On a robot's turntable, a 12.4 mm cable bundle comes up at the centre and leaves through the near side wall, tied down so that its top lies 18.4 mm above the floor; this part covers it, closed to a 1 mm wire, 800 times a year. Measured from the turning axis and the floor, the near wall stands at 61.5 mm, a bank at the far side begins at 51 mm with a top that will follow this part's underside, a sill that starts 51.5 mm to the rear is 5 mm high there and falls away rearward at 16°, and a front wall face 66 mm forward has two M4 threads 42 mm each side, 6.5 mm up. The arm above, at its hardest stop, comes down to 18 mm above the floor at 67.5 mm forward, 46 mm at 28 mm forward, and 14 mm at 55 mm to the rear.

The cover has to rise over the cables yet stay low at both ends, where the arm comes down. A folded roof does that. Its ridge is 31 mm above the floor, 28 mm forward of the axis, and it falls to 15 mm at the front bend and under 6 mm at the rear edge. Over the axis it clears the bundle by about 4 mm; at the front bend it passes the arm by about 3 mm.

It carries no load, so 1.5 mm aluminium sheet is enough, laser-cut, given three bends and painted. The rear edge rests on the sill. The front leg turns down against the wall face and takes two M4 screws.

Cast walls vary, so the screw holes are slots with 2 mm of play each way. The ramp is pushed up to the near wall before tightening, and on the far side it laps 5 mm over the bank, which hides the remaining error.

The model, in build123d:

```python
"""Cable ramp. The turning axis is at x = y = 0 and the floor at z = -150; forward is -x, and the near side is -y."""

import math
from build123d import *

CLEARANCE = {3: 3.4, 4: 4.5, 5: 5.5, 6: 6.6, 8: 9}
J2_PAD = (60, 15, 18)
J2_PAD_Y = -69
BANK_Y = (J2_PAD_Y + J2_PAD[1] / 2, 51)  # the near wall's face, which the ramp butts on, and the start of the far bank, which it laps over
RAMP_PROFILE, RAMP_Y = ((55, -144.4), (39, -136), (-28, -119), (-67.5, -135), (-67.5, -149)), (BANK_Y[0], BANK_Y[1] + 5)
RAMP_SHEET, RAMP_SCREWS, RAMP_SLIDE = 1.5, (42, -143.5), 2
X, Y, Z = Vector(1, 0, 0), Vector(0, 1, 0), Vector(0, 0, 1)
SIDES = (1, -1)


def pairs(across, along):
    """Points on both sides of the second axis."""
    return [(side * across, v) for v in (along if isinstance(along, tuple) else (along,)) for side in SIDES]


def plane_x(x):
    return Plane.YZ.offset(x)


def plane_y(y):
    return Plane.XZ.offset(-y)


def outline(points):
    """A polygon; a corner given as (u, v, radius) is rounded."""
    corners = [p[:2] for p in points]
    if sum(a[0] * b[1] - b[0] * a[1] for a, b in zip(corners, corners[1:] + corners[:1])) < 0:
        corners.reverse()
    with BuildSketch() as sketch:
        Polygon(*corners, align=None)
        for u, v, radius in (p for p in points if len(p) > 2 and p[2]):
            fillet(sketch.vertices().sort_by_distance((u, v, 0))[0], radius)
    return sketch.sketch


def slot(a, b, width):
    with BuildSketch() as sketch:
        with Locations(((a[0] + b[0]) / 2, (a[1] + b[1]) / 2)):
            SlotCenterToCenter(math.dist(a, b), width, rotation=math.degrees(math.atan2(b[1] - a[1], b[0] - a[0])))
    return sketch.sketch


def prism(sketch, plane, reach, taper=0, mode=Mode.ADD, edge=0):
    """Extrudes a sketch from a plane by the vector reach; taper narrows it on the way, edge rounds its far end."""
    along = reach.normalized()
    with BuildPart() as body:
        extrude(plane * sketch, amount=reach.length, dir=along)
        if taper:
            walls = [f for f in body.faces() if abs(f.normal_at().dot(along)) < 0.01]
            draft(walls, Plane(origin=plane.origin, z_dir=along), taper)
        if edge:
            fillet(body.faces().sort_by(Axis((0, 0, 0), along))[-1].edges(), edge)
    add(body.part, mode=mode)


def strip(path, thick, radius):
    """The edge view of a bent sheet; path is one of its faces, and the metal lies to the left of it."""
    points = [Vector(*p) for p in path]
    lefts = [Z.cross((b - a).normalized()) for a, b in zip(points, points[1:])]
    face, back = [], []
    for point, before, after in zip(points, lefts[:1] + lefts, lefts + lefts[-1:]):
        turn = before.cross(after).Z
        other = point + (before + after) * (thick / (1 + before.dot(after)))
        face.append((point.X, point.Y, abs(turn) > 1e-6 and radius + thick * (turn > 0)))
        back.append((other.X, other.Y, abs(turn) > 1e-6 and radius + thick * (turn < 0)))
    return outline(face + back[::-1])


with BuildPart() as ramp:
    prism(strip(RAMP_PROFILE, RAMP_SHEET, RAMP_SHEET), plane_y(RAMP_Y[0]), Y * (RAMP_Y[1] - RAMP_Y[0]))
    for y, z in pairs(*RAMP_SCREWS):  # slots let it slide up to the near wall
        prism(slot((y - RAMP_SLIDE, z), (y + RAMP_SLIDE, z), CLEARANCE[4]), plane_x(RAMP_PROFILE[-1][0]), X * RAMP_SHEET, mode=Mode.SUBTRACT)

result = ramp.part
```
